The stem turns the ball of a three-way valve from outside. Heights are above the ball's centre.

- Ball: slot 8 mm wide, floor at 18.5 mm. The ball must float 0.25 mm either way across the slot.
- Neck: 24.2 mm spot face at 31 mm, with a 1 mm washer under it, then a 16 mm bore to 42.5 mm. An O-ring of 1.5 mm cord seals there, and packing above.
- M16 x 1.5 nut from 57.1 to 63.1 mm. Its lock needs an 11 mm square from 64 mm.
- Drive: a sleeve with an 11 mm square hole, from 65 to 83 mm.
- The only way in is a 58.4 mm round opening at right angles to the neck.
- Line pressure, 60 bar in test, mustn't throw the stem out.
- Torque: 91 Nm if the ball jams.
- Two sprung plungers, 3 x 7 mm, earth ball to stem and stem to neck.
- Water, oils, cleaning liquids, -10 to 120 °C.
- 5,000 a year.

A jammed ball sets the material. In the square, 91,000 / (0.208 x 10.94³) = 334 MPa of shear. Stainless 316 yields at 205 MPa in tension, so I take 17-4PH, aged to about 1,000. The stem is turned from bar, then square and tang are milled.

It goes in from inside. Its 24 mm collar can't pass the 16 mm bore, whatever is fitted above. At 60 bar the line pushes it up with 6 x 201 mm² = 1.2 kN, which the collar passes to the washer.

The length of 57 mm lets it enter upright. Its top corners then pass at 29.0 mm radius, in an opening of 29.2.

The tang is 7.5 mm thick, which gives the ball its 0.25 mm of float each way. The O-ring's groove leaves 1.2 mm for the 1.5 mm cord, a squeeze of 20%. One plunger hole enters the tang from below. The other enters the shank at 34.5 mm, where the plunger's ball touches the neck's bore below the O-ring.

The part in build123d (millimetres):

```python
"""Stem."""

from build123d import *

SLOT_W = 8
SLOT_Z = 18.5
TANG_W = SLOT_W - 0.5  # lets the ball float onto the seat of the shut port
PAD_Z = 65
STEM_D = 16
STEM_TOP = 76
STEM_SQUARE, SQUARE_D = 11, 14  # ISO 5211 square, inside the root of the stem's thread
STEM_SEAL_Z = 39
COLLAR_D = 24
COLLAR_Z = 26.5
SPOT_Z = 31
STEM_WASHER_T = 1
EARTH_D = 3
EARTH_L = 7
EARTH_Z = 34.5
EARTH_FIT = 0.02
SADDLE_T = 1
RUN = 0.06
SHY = 0.5
GROOVES = {1.5: (1.2, 2), 2: (1.7, 2.7), 3: (2.6, 4)}  # O-ring cord: depth from the bore, width; 2 and 3 are moving air seals
TANG_Z = SLOT_Z + SHY
SQUARE_Z = PAD_Z - SADDLE_T
DOWN = (Align.CENTER, Align.CENTER, Align.MAX)
CUT = Mode.SUBTRACT


def turned(*corners):
    """A solid of revolution about Z through (diameter, z) or (diameter, z, fillet radius)."""
    with BuildPart() as solid:
        with BuildSketch(Plane.XZ) as section:
            Polygon(*[(d / 2, z) for d, z, *_ in corners], align=None)
            for d, z, r in (c for c in corners if len(c) == 3):
                fillet(section.vertices().sort_by_distance((d / 2, z, 0))[0], r)
        revolve(axis=Axis.Z)
    return solid.part


def ring(bore, outside, height, z=0):
    return turned((bore, z), (outside, z), (outside, z + height), (bore, z + height))


def seal_groove(bore, cord, z):
    """Root diameter, lower wall and width of an O-ring's groove."""
    depth, width = GROOVES[cord]
    return bore - 2 * depth, z - width / 2, width


STEM_GROOVE = seal_groove(STEM_D, 1.5, STEM_SEAL_Z)
REAR = Rot(-90, 0, 0)
OVER = Rot(180, 0, 0)
EARTHS = [Pos(0, 0, SLOT_Z) * OVER, Pos(0, STEM_D / 2, EARTH_Z) * REAR]  # where the sprung balls touch
EARTH_DEPTH = SHY + EARTH_L
STEM_OUTLINE = [(SQUARE_D - 2, STEM_TOP), (SQUARE_D, STEM_TOP - 1), (SQUARE_D, SQUARE_Z), (STEM_D - RUN, SQUARE_Z - 1),
                (STEM_D - RUN, SPOT_Z - STEM_WASHER_T), (COLLAR_D, SPOT_Z - STEM_WASHER_T), (COLLAR_D, TANG_Z)]

root, z, width = STEM_GROOVE
with BuildPart() as stem:
    add(turned((0, STEM_TOP), *STEM_OUTLINE, (0, TANG_Z)))
    add(ring(root, COLLAR_D, width, z), mode=CUT)
    with BuildSketch(Plane.XY.offset(TANG_Z)):  # tang
        Circle(COLLAR_D)
        Rectangle(TANG_W, 3 * COLLAR_D, mode=CUT)
    extrude(amount=COLLAR_Z - TANG_Z, mode=CUT)
    with BuildSketch(Plane.XY.offset(SQUARE_Z)):  # square
        Circle(COLLAR_D)
        Rectangle(STEM_SQUARE - RUN, STEM_SQUARE - RUN, mode=CUT)
    extrude(amount=STEM_TOP - SQUARE_Z, mode=CUT)
    with Locations(*EARTHS):
        Cylinder((EARTH_D - EARTH_FIT) / 2, EARTH_DEPTH, align=DOWN, mode=CUT)

result = stem.part
```
